A ride's cabin is held against sideways and lengthwise motion by a hinged arm with two legs, and this is one leg. With the hinge axis as datum, it joins the face of a cross tube at 50 mm to the face of a nose plate at 1,630 mm. Its centre line is 270 mm from the arm's middle at the cross tube and 56 mm at the nose plate, which is to be 220 mm wide and 110 mm high. The other leg mirrors it. The cabin's ball joint, at 1,760 mm, brings 6.8 kN sideways, reversing with every roll. The yearly need is 24, for indoor use.

Reversing load on welded ends calls for a stiff closed section, so the leg is S355 box tube, 80 x 80 x 6 mm.

Set apart at the root, the legs carry most of the sway as push and pull: 6.8 kN x 1.71 m / 0.54 m = 21.5 kN each, only about 13 MPa. Their lines meet 283 mm beyond the ball, so some bending remains. If one leg took all of it, 1.9 kN m, it would see about 52 MPa, still low for the tube. The welds, not the tube, will decide its life.

The leg leans 7.7° and is 1,594 mm long. Both ends are sawn at that angle and parallel, so they lie true to the two faces, and one cut leg serves left or right when turned over. The cross tube is 100 mm high with 16 mm corners, which leaves a flat of 68 mm; the leg's top and bottom walls stand over the rounding, and the weld must fill a gap of up to 1.2 mm there. At the nose the centre lines at 56 mm leave 31 mm between the legs, so that a torch nozzle, about 18 mm wide, can be aimed into the corners there. Lines at 46 mm would leave only 11 mm, and the two inner seams couldn't be welded soundly. To suit, the nose plate's designer is asked for a plate 220 mm wide instead of 200, which leaves about 14 mm outside each leg for welding, and the brace's designer for a brace between the legs 256 mm long instead of 247. Both must agree before legs are cut, as a plate 200 mm wide would leave under 4 mm outside each leg. The end welds take the reversing bending too, nearly half as much again as with lines at 46 mm, so their fatigue life must be worked out for it before legs are cut.

CAD program (CadQuery, mm):

```python
"""Arm leg."""

import math
import cadquery as cq

ARM_ROOT = (100, 100, 8)
ARM_LEG = (80, 80, 6)
ARM_LENGTH = 1760
ARM_LEG_X = 270
ARM_NOSE_X = 56  # leaves 31 between the legs for the welding torch
NOSE_PLATE = (220, 110, 20)
NOSE_HIGH = 110
NOSE_Y = ARM_LENGTH - NOSE_HIGH - NOSE_PLATE[2]
LEG_RUN = NOSE_Y - ARM_ROOT[0] / 2
LEG_ANGLE = math.degrees(math.atan2(ARM_LEG_X - ARM_NOSE_X, LEG_RUN))
LEG_LENGTH = math.hypot(ARM_LEG_X - ARM_NOSE_X, LEG_RUN)
section = ARM_LEG
length = LEG_LENGTH
start = LEG_ANGLE
end = LEG_ANGLE

width, high, wall = section
stock = length + 2 * width
bore = (
    cq.Workplane("XY")
    .box(stock, width - 2 * wall, high - 2 * wall)
    .edges("|X")
    .fillet(wall)
)
tube = cq.Workplane("XY").box(stock, width, high).edges("|X").fillet(2 * wall).cut(bore)

# mitred outline, seen from above
start_lean = width * math.tan(math.radians(start))
end_lean = width * math.tan(math.radians(end))
outline = (
    cq.Workplane("XY")
    .workplane(offset=-high)
    .polyline(
        [
            (-length / 2 - start_lean, -width),
            (length / 2 - end_lean, -width),
            (length / 2 + end_lean, width),
            (-length / 2 + start_lean, width),
        ]
    )
    .close()
    .extrude(2 * high)
)

result = tube.intersect(outline)
```
